In a print head, a 0.4 mm carbon tow and a 1.75 mm nylon strand run down into a 280 °C hot end. This part keeps them cool until then, carries the hot end and houses the tow's cutter. Datum: x forward from the carrier plate, y across from the tow, heights from the nozzle tip.

- Strands at x = 7, y = 0 and 16.
- Guide tubes of 4 mm enter from above, down to height 92.
- Two 6 mm heat-break shanks enter from below, up to 73, and must be clamped. Each brings about 5 W.
- The cutter's 8 mm bush crosses the tow at height 84. Its solenoid screws in with an M10 nose, 9 long, from the face at y = -24. The bush ends at y = 7 and has a flat toward the plate, which has a key hole at y = 4.8, height 84.
- A 40 mm fan blows from the front: M3 on a 32 square, centred at y = 8, height 80.
- Two M3 screws come through the plate at y = 8, heights 94 and 71.
- The strands should stay below 60 °C. 25 a year.

Guides, clamps and cutter need bores that meet one another accurately, and the heat has to spread quickly. A milled block of 6061, 22 x 54 x 40, does both.

Four slots, 3 wide and 8 deep, face the fan. Deeper ones would run into the cutter: as it is, 3 mm is left in front of the 8 mm bore and 2 mm in front of the M10 thread. About 7,400 mm² of surface at an assumed 50 W/m²K sheds 10 W at 27 K above the air, which leaves the strands below 60 °C in a normal workshop.

Each strand has a 2 mm bore, opened to 4.1 mm for its guide tube and to 6 mm for its heat break. Below the cutter the tow's bore widens to 3.5 mm, so the cut tail can give way.

M3 set screws from the front clamp the heat breaks. Another from behind keeps the cutter's bush from turning.

The model, in FreeCAD:

```python
"""Heat sink. x = 0 lies on the carrier plate, y = 0 on the tow, and the nozzle's tip is at z = -185, so a height is z + 185. It guides both strands, holds the heat breaks and houses the cutter."""

import FreeCAD as App
import Part
from FreeCAD import Vector

PITCH = {3: 0.5, 4: 0.7, 5: 0.8, 6: 1, 8: 1.25, 10: 1.5, 12: 1.75, 20: 2.5}
CHASSIS = (235, 130, 180)
TOOL_X, SPACER_LENGTH, FEEDER_THICK = 290, 42, 6
FEEDER_X = CHASSIS[0] + SPACER_LENGTH
POLYMER_Y = 16
SINK_Y, SINK_Z, SINK_DEPTH, SINK_SCREWS = (-24, 30), (-125, -85), 22, ((8, -91), (8, -114))
SINK_SLOTS = (-96, -102, -108, -114)
SINK_SLOT = (3, 8)
FAN_HOLES = 32
CUTTER_Z = -101
BREAK_TOP = -112
SOLENOID_NOSE = 9
DIE_D = 8
DIE_ENDS = (-10, 7)
DIE_HOLES = (0.8, 2.2, 3.5)
DIE_SCREW = (4.8, CUTTER_Z)


def square_of(w, x=0, y=0):
    return [(x + i * w / 2, y + j * w / 2) for i in (-1, 1) for j in (-1, 1)]


def bore(d, start, end):
    axis = end - start
    return Part.makeCylinder(d / 2, axis.Length, start, axis)


def tap(m, mouths, way, depth):
    """Blind tapped holes, drilled three pitches deeper than the thread."""
    holes = []
    for mouth in mouths:
        holes.append(bore(m, mouth, mouth + way * depth))
        holes.append(bore(m - PITCH[m], mouth, mouth + way * (depth + 3 * PITCH[m])))
    return holes


FEEDER_FRONT = FEEDER_X + FEEDER_THICK
STRANDS = [(TOOL_X - FEEDER_FRONT, y) for y in (0, POLYMER_Y)]
FAN_AT = (POLYMER_Y / 2, sum(SINK_Z) / 2)
BREAK_SCREWS = [(y, FAN_AT[1] - FAN_HOLES / 2) for y in (0, POLYMER_Y)]

width, height = SINK_Y[1] - SINK_Y[0], SINK_Z[1] - SINK_Z[0]
sink = Part.makeBox(SINK_DEPTH, width, height, Vector(0, SINK_Y[0], SINK_Z[0]))

cuts = []
for z in SINK_SLOTS:
    corner = Vector(SINK_DEPTH - SINK_SLOT[1], SINK_Y[0] - 1, z - SINK_SLOT[0] / 2)
    cuts.append(Part.makeBox(SINK_SLOT[1] + 1, width + 2, SINK_SLOT[0], corner))

for x, y in STRANDS:
    cuts.append(bore(2, Vector(x, y, SINK_Z[0]), Vector(x, y, SINK_Z[1])))
    cuts.append(bore(6, Vector(x, y, SINK_Z[0]), Vector(x, y, BREAK_TOP)))
    cuts.append(bore(4.1, Vector(x, y, SINK_Z[1] - 8), Vector(x, y, SINK_Z[1])))

x, y = STRANDS[0]
cuts.append(bore(DIE_HOLES[2], Vector(x, y, BREAK_TOP), Vector(x, y, CUTTER_Z)))
cutter_mouth = Vector(x, SINK_Y[0], CUTTER_Z)
cuts.append(bore(DIE_D, cutter_mouth, Vector(x, DIE_ENDS[1], CUTTER_Z)))
cuts.append(bore(3, Vector(0, *DIE_SCREW), Vector(x, *DIE_SCREW)))
cuts += tap(10, [cutter_mouth], Vector(0, 1, 0), SOLENOID_NOSE + 2.5)

fan_mouths = [Vector(SINK_DEPTH, y, z) for y, z in square_of(FAN_HOLES, *FAN_AT)]
cuts += tap(3, fan_mouths, Vector(-1, 0, 0), 7)
for y, z in BREAK_SCREWS:
    cuts.append(bore(3, Vector(STRANDS[0][0], y, z), Vector(SINK_DEPTH, y, z)))
cuts += tap(3, [Vector(0, y, z) for y, z in SINK_SCREWS], Vector(1, 0, 0), 7)

for tool in cuts:
    sink = sink.cut(tool)

result = sink.removeSplitter()
Part.show(result)
```
